Background: on a soldering robot's lift, a bearing housing for a turning shaft rides on two guide blocks. This piece sits between them. Datum: the shaft's axis at the housing's mid-height, y back, z up.

- Guide blocks: faces at y 43, each 32 x 42, centres at z ±42, M3 threads 4 deep at x ±12.5, 20 apart in z. Their rail, 15 wide, has its top at y 49.
- Housing: flat back at y 31, M4 threads at x ±17, z ±13.
- Turn sensor on the front: M3 at x 7, z 41.5/49.5.
- Home flag on the left edge, at x -24: M3 at y 37, z 36/44.
- Fixed brackets pass on the right from x 25.5.
- The drive pushes on the housing at x 48.5 with up to 240 N.
- Quantity: 300 a year.

Between the blocks at y 43 and the housing at y 31 there is room for a 12 mm plate. It is milled from 6061-T6 so that both faces are parallel, since any error there tilts the shaft, then anodised.

The block screws go in from the front, sunk 5.5 mm. That leaves 6.5 mm under the heads, and an M3x10 then enters the block 3.5 of its 4 mm. The housing screws go the other way. Their heads stand on the back face in the 42 mm gap between the blocks, beside the rail, so they need no counterbore.

The off-centre drive twists the joint with 240 × 48.5 = 11.6 N m. On four M4 screws 21.4 mm from the middle that is 136 N each plus 60 N direct, which clamping friction can hold.

The plate is 48 mm wide, 1.5 mm clear of the brackets, and 130 mm high, just over the 126 mm that the two blocks span.

The part in CadQuery (millimetres):

```python
"""Z slide."""

import cadquery as cq

PITCH = {3: 0.5, 4: 0.7, 5: 0.8, 6: 1.0, 8: 1.25}  # ISO metric coarse
CLEAR = {3: 3.4, 4: 4.5, 5: 5.5, 6: 6.6}  # ISO 273, medium
CBORE = {3: 6.5, 4: 8, 5: 10, 6: 11}


def pm(half, about=0):
    return about - half, about + half


BLOCK_H = 16
BLOCK_SCREWS = (20, 25)
FLAG_T = 1
STRAP_X = 4
STRAP_Z = 22
SENSOR_SCREWS = (7, 4)
R_AXIS = (-12.5, -59)
Z_BLOCK_AT = pm(42)
SLIDE_W, SLIDE_T, SLIDE_H, SLIDE_SUNK, Z_FLAG_AT, R_FLAG_Z = 48, 12, 130, 5.5, 40, 45
HOUSING_SCREWS = (34, 26)
SLIDE_BACK = -R_AXIS[1] - BLOCK_H
SLIDE_FACE = SLIDE_BACK - SLIDE_T


def tap(body, points, m, depth):
    """Blind threads, with three pitches of core hole below them."""
    core = round(m - PITCH[m] + 0.01, 1)
    return body.pushPoints(points).cboreHole(core, m, depth, depth + 3 * PITCH[m])


# The four screws of each guide block, as (x, z)
SLIDE_BLOCK_SCREWS = [
    (x, z)
    for at in Z_BLOCK_AT
    for z in pm(BLOCK_SCREWS[0] / 2, at)
    for x in pm(BLOCK_SCREWS[1] / 2)
]

slide = (
    cq.Workplane("XZ", origin=(0, SLIDE_FACE, 0))
    .rect(SLIDE_W, SLIDE_H)
    .extrude(-SLIDE_T)
    .edges("|Y")
    .fillet(2)
)

# Guide block and housing screws, from the front
front = cq.Workplane("XZ", origin=(0, SLIDE_FACE, 0))
slide = (
    slide.copyWorkplane(front)
    .pushPoints(SLIDE_BLOCK_SCREWS)
    .cboreHole(CLEAR[3], CBORE[3], SLIDE_SUNK)
    .copyWorkplane(front)
    .rarray(*HOUSING_SCREWS, 2, 2)
    .hole(CLEAR[4])
)

# Sensor threads, from the front
sensor_points = [(SENSOR_SCREWS[0], z) for z in pm(SENSOR_SCREWS[1], R_FLAG_Z + FLAG_T / 2)]
slide = tap(slide.copyWorkplane(front), sensor_points, 3, 6)

# Flag threads, from the left side; points are (z, y)
side = cq.Workplane("ZY", origin=(-SLIDE_W / 2, 0, 0))
flag_points = [(z, -R_AXIS[1] - STRAP_Z) for z in pm(STRAP_X, Z_FLAG_AT)]
slide = tap(slide.copyWorkplane(side), flag_points, 3, 6)

result = slide
```
